Between the two side beams of a robot track, 520 mm apart, one 1,310 mm bay needs a floor that catches swarf and dropped hand tools; nobody steps on it, and 120 are needed a year. It rests on cross members 120 mm wide, one under its middle and one centred under each end, where the next floor shares the support; from a line 85 mm off the bed's centre, 30 mm square bars stand on each member at 110 mm to either side, with M6 threads in their tops over the member's middle and 45 mm to each side of it. The next bay's floor has a raised strip 260 mm wide on that same line, its top 32 mm above the members, and the surface should run on level. The floor is lowered in from above, past a pad on the beam farther from that line, which juts 20 mm in over the bay; a rack and its cover, fitted on that pad later, reach 32 mm in.

One sheet can rest on both the bars and the cross members if it is folded like a hat. The raised middle is 260 mm wide and lies on the bars, level with the next bay; the sides drop 30 mm and lie on the members. The two 30 mm steps stiffen the sheet between supports, so 2 mm DC01 is enough for swarf and tools.

Laser cutting and four straight bends need no tool of their own, which suits 120 a year. The sheet is 1,309 mm long, which leaves 1 mm to its neighbours.

Six 6.6 mm holes match the M6 threads: a pair in the middle and a pair 45 mm from each end of the bay. The floor is 492 mm wide and leaves a gap along each beam, 3 mm on the side nearer the raised middle and 25 mm on the other, where it passes the pad with 5 mm to spare. The rack's cover reaches over the wide gap, so nothing drops straight into it, but swarf or a slim tool that slides or rolls to that edge can still fall through. There the floor as drawn misses its need: it must get a fifth bend, with 20 mm more sheet turned up along that edge. The lip's outer face stays where the edge is now, so the floor still passes the pad. The cut ends are dressed by hand before painting.

CAD program (OpenSCAD, mm):

```openscad
// Middle trough. x = 0 is the bay's middle, y = 0 the line 85 mm off the bed's centre, z = 0 the tops of the bars; TROUGH_NEAR and TROUGH_FAR count from the bed's centre.

$fn = 96;
eps = 0.1;

SIDES = [-1, 1];
CLEAR_M6 = 6.6;
RISER_H = 30;
SHEET_T = 2;
RUNWAY_Y = 85;
RUNWAY_W = 260;
TROUGH_NEAR = -235;
TROUGH_FAR = 257;
SHEET_EDGE = 45;
SHEET_GAP = 1;
SHEET_HOLE_Y = 110;
MID_SHEET_L = 1310;

function way(a, b) = (b - a) / norm(b - a);
function left(w) = [-w.y, w.x];
function reversed(v) = [for (i = [len(v) - 1 : -1 : 0]) v[i]];

// One skin of the sheet: side = 1 is left of the mid-line, -1 right of it.
function skin(points, t, side) =
    let (n = len(points), steps = $fn / 4)
    [
        points[0] + side * t / 2 * left(way(points[0], points[1])),
        for (i = [1 : n - 2])
            let (
                a = way(points[i - 1], points[i]),
                b = way(points[i], points[i + 1]),
                turn = sign(cross(a, b)),
                centre = points[i] + 1.5 * t * (b - a),
                r = 1.5 * t - side * turn * t / 2
            )
            for (k = [0 : steps])
                centre + r * (sin(90 * k / steps) * a - cos(90 * k / steps) * b),
        points[n - 1] + side * t / 2 * left(way(points[n - 2], points[n - 1]))
    ];

// The section of a sheet along a mid-line with square bends, inner radius t.
module folded(points, t) {
    polygon(concat(skin(points, t, 1), reversed(skin(points, t, -1))));
}

TROUGH_LINE = [
    [TROUGH_NEAR - RUNWAY_Y, SHEET_T / 2 - RISER_H],
    [(SHEET_T - RUNWAY_W) / 2, SHEET_T / 2 - RISER_H],
    [(SHEET_T - RUNWAY_W) / 2, SHEET_T / 2],
    [(RUNWAY_W - SHEET_T) / 2, SHEET_T / 2],
    [(RUNWAY_W - SHEET_T) / 2, SHEET_T / 2 - RISER_H],
    [TROUGH_FAR - RUNWAY_Y, SHEET_T / 2 - RISER_H]
];

module sheet_holes(length) {
    for (k = [-1, 0, 1], s = SIDES)
        translate([k * (length / 2 - SHEET_EDGE), s * SHEET_HOLE_Y, -eps])
            cylinder(d = CLEAR_M6, h = SHEET_T + 2 * eps);
}

length = MID_SHEET_L - SHEET_GAP;

difference() {
    rotate([90, 0, 90])
        linear_extrude(height = length, center = true)
            folded(TROUGH_LINE, SHEET_T);
    sheet_holes(MID_SHEET_L);
}
```
